- Carries drive from a toothed belt to a mitre gear inside a robot's wrist, at up to 5,000 rpm.
- Datum: the point where the shaft's axis crosses that of the second gear. Distances run outward along the shaft.
- Mitre gear: bore 10 mm with a 3 mm keyway, back face at 28 mm. A 0.5 mm shim and a 3.5 mm spacer fill the gap from there to the first bearing, and are the gear's shoulder. The first 10 mm, where the two gears' shafts would cross, are kept free.
- Two ball bearings 10 × 22 × 6, starting at 32 and 58 mm. One is pushed on from each end.
- Shaft seal for 10 mm, from 69 to 76 mm; grease on the gear's side.
- Pulley: bore 10 mm with a 3 mm keyway, hub from 80 mm, middle of the belt at 95 mm. A cover closes the space at 115 mm.
- Load: 1 N m of torque, 150 N of belt pull. 120 a year.

The bearings need a shoulder each, facing outward, and everything else slips over 10 mm ends. Bright bar of 12.7 mm gives both shoulders for nothing: it stays as drawn between 38 and 58 mm, and only the ends are turned, in a collet.

The belt pulls 34 mm outside the middle of the outer bearing: 150 × 34 = 5.1 N m, or 52 MPa in 10 mm of shaft. C45 carries that easily, and it can be ground where the seal runs. But as bright bar it has only some 20 HRC, and the seal's lip needs a track of about 45, or it wears a groove and lets grease out to the belt. So the shaft is induction-hardened to at least 45 HRC from 68 to 76 mm, and then ground there.

The bearing seats are 10.01 mm, a light press. If the outer one ran on to 76 mm as the seal's track, its bearing would have to be pressed along those 12 mm, and could score the track so that it leaks. So the seat ends at 64 mm, right behind the bearing; the seal runs on 9.97 just as well. Beyond the seats the shaft drops to 9.97, so bearings, gear and pulley slide on without force.

It runs from 12 to 101 mm, clear of the second gear's shaft and of the cover. Two milled keyways, 3 × 10 mm, take the torque, so the gear needn't rely on a set screw.

The model, in OpenSCAD:

```openscad
// Cross shaft.

$fn = 96;

FIT = 0.03;
BEARING_PRESS = 0.01;
LEAD = 0.5;
PULLEY_HUB_L = 8;
WRIST_MOTOR_Y = 74.5;
MOTOR_PLATE_T = 4.76;
SHAFT_BEARING = [10, 22, 6];
CROSS_BEARINGS = [32, 58];
CROSS_COLLAR = 12.7;
CROSS_END = 101;
BEVEL_BACK = 28;
SHAFT_TIP = 12;
KEY_W = 3;
KEY_L = 10;
KEY_FLOOR = 3.2;

JOURNAL = SHAFT_BEARING[0] + BEARING_PRESS;
SLIP_SEAT = SHAFT_BEARING[0] - FIT;

// (radius, z)
CROSS_SHAFT = [
    [0, SHAFT_TIP],
    [SLIP_SEAT / 2 - LEAD, SHAFT_TIP],
    [SLIP_SEAT / 2, SHAFT_TIP + LEAD],
    [SLIP_SEAT / 2, CROSS_BEARINGS[0] - 1],
    [JOURNAL / 2, CROSS_BEARINGS[0]],
    [JOURNAL / 2, CROSS_BEARINGS[0] + SHAFT_BEARING[2]],
    [CROSS_COLLAR / 2, CROSS_BEARINGS[0] + SHAFT_BEARING[2]],
    [CROSS_COLLAR / 2, CROSS_BEARINGS[1]],
    [JOURNAL / 2, CROSS_BEARINGS[1]],
    [JOURNAL / 2, CROSS_BEARINGS[1] + SHAFT_BEARING[2]],
    [SLIP_SEAT / 2, CROSS_BEARINGS[1] + SHAFT_BEARING[2] + 1],
    [SLIP_SEAT / 2, CROSS_END - LEAD],
    [SLIP_SEAT / 2 - LEAD, CROSS_END],
    [0, CROSS_END]
];

PULLEY_Y = WRIST_MOTOR_Y + MOTOR_PLATE_T + 0.5;
BEVEL_SCREW_AT = BEVEL_BACK - 4;
PULLEY_SCREW_AT = PULLEY_Y + PULLEY_HUB_L / 2;
BEVEL_KEY_AT = BEVEL_SCREW_AT - 2;
PULLEY_KEY_AT = PULLEY_SCREW_AT + 2;

module slot(length, d) {
    hull()
        for (x = [-length / 2, length / 2])
            translate([x, 0]) circle(d = d);
}

module keyway(z) {
    translate([KEY_FLOOR, 0, z])
        rotate([0, 90, 0])
            linear_extrude(KEY_W)
                slot(KEY_L - KEY_W, KEY_W);
}

// the seal's track, from 68 to 76 mm, is induction-hardened to at least 45 HRC, then ground
difference() {
    rotate_extrude() polygon(CROSS_SHAFT);
    for (z = [BEVEL_KEY_AT, PULLEY_KEY_AT]) keyway(z);
}
```
